An idler wheel on a crawler turns on a fixed steel shaft in oil, with one plain bearing at each end of its hub. Design that bearing; the yearly need is 480.

Measure from the wheel's middle. The hub is bored to 58, and that bore opens outward at 52 into the recess of a floating seal. The seal leaves 70 free inside it. The fixed block that carries the shaft has its thrust face at 73. The shaft's journal is 49.8 and reaches that face.

The track pulls the wheel with 63 kN in reverse and 88 kN when a stone jams, shared by two bearings. In turns the wheel is pushed sideways with about 6 kN. That push must never reach the seal's faces, so side play has to stay near 0.3 at each end. The wheel turns at up to 25 rpm.

Heavy load at 4 m/min in oil is a job for phosphor bronze. The bush is turned from continuously cast tube, which leaves little to cut away.

The pressed part is 30 long. At 31.5 kN that is 31,500 / (50 x 30) = 21 MPa, and 29 when a stone jams. Its outside is 58.06, for a press fit in the 58 bore. The bore is turned to 50, 0.2 over the journal, because it closes a little when pressed in.

A flange of 66 diameter goes on outward through the seal's 70 mm opening. It is 20.7 long in a gap of 21, so it meets the block's face after 0.3 and takes the side thrust before the seal can. Its face spreads 6 kN over about 1,300 mm², under 5 MPa.

The model, in build123d:

```python
"""Idler bush, about z. z = 0 is the flange's inner face, 52 from the wheel's middle, and +z points outward."""

from collections import namedtuple
from math import hypot
from build123d import *

Axle = namedtuple("Axle", "journal bore flange seal hub end length pin pin_z pin_floor oil_side")  # the bush uses only journal, bore and flange; journal is the nominal size, to which the bush is bored
IDLER = Axle(journal=50, bore=58, flange=66, seal=88, hub=62, end=45, length=110, pin=10, pin_z=92, pin_floor=15, oil_side=(0, 1, 0))
SEAL_DEPTH = 10
HUB_GAP = 1
BUSH_L = 30
END_FLOAT = 0.3
BUSH_FLANGE = 2 * SEAL_DEPTH + HUB_GAP - END_FLOAT  # it reaches through the seal and takes the side thrust on the block
TIGHT = 0.06


def bush_outside(axle):
    return [(axle.bore + TIGHT, -BUSH_L, 0.8), (axle.bore + TIGHT, 0), (axle.flange, 0, 0.3), (axle.flange, BUSH_FLANGE, 0.3)]


def polygon(points, plane=Plane.XY, radius=None):
    """A face through the points; radius rounds the corners given as {index: radius}."""
    with BuildSketch() as sketch:
        with BuildLine():
            Polyline(*points, close=True)
        make_face()
        for index, r in (radius or {}).items():
            fillet(sketch.vertices().sort_by_distance((*points[index], 0))[0], r)
    return plane * sketch.sketch


def broken(outline):
    """An outline with its chamfers drawn in, as (diameter, z)."""
    points = []
    for k, (d, z, *chamfer) in enumerate(outline):
        for other in (outline[k - 1], outline[(k + 1) % len(outline)]) if chamfer else ():
            share = chamfer[0] / hypot((other[0] - d) / 2, other[1] - z)
            points.append((d + (other[0] - d) * share, z + (other[1] - z) * share))
        points += [] if chamfer else [(d, z)]
    return points


def section(outside, inside=0):
    """Half the section of a round piece; inside is a second outline, or the diameter of a plain bore."""
    if not isinstance(inside, list):
        lead = (0.5,) if inside else ()
        inside = [(inside, outside[0][1], *lead), (inside, outside[-1][1], *lead)]
    return polygon([(d / 2, z) for d, z in broken(outside + inside[::-1])], Plane.XZ)


def groove(d, z, width):
    """The section of a groove down to diameter d."""
    return polygon([(d / 2, z), (d / 2 + 10, z), (d / 2 + 10, z + width), (d / 2, z + width)], Plane.XZ)


outside = bush_outside(IDLER)
inside = IDLER.journal
grooves = ()

with BuildPart() as part:
    revolve(section(outside, inside), Axis.Z)
    for cut in grooves:
        revolve(groove(*cut), Axis.Z, mode=Mode.SUBTRACT)

result = part.part
```
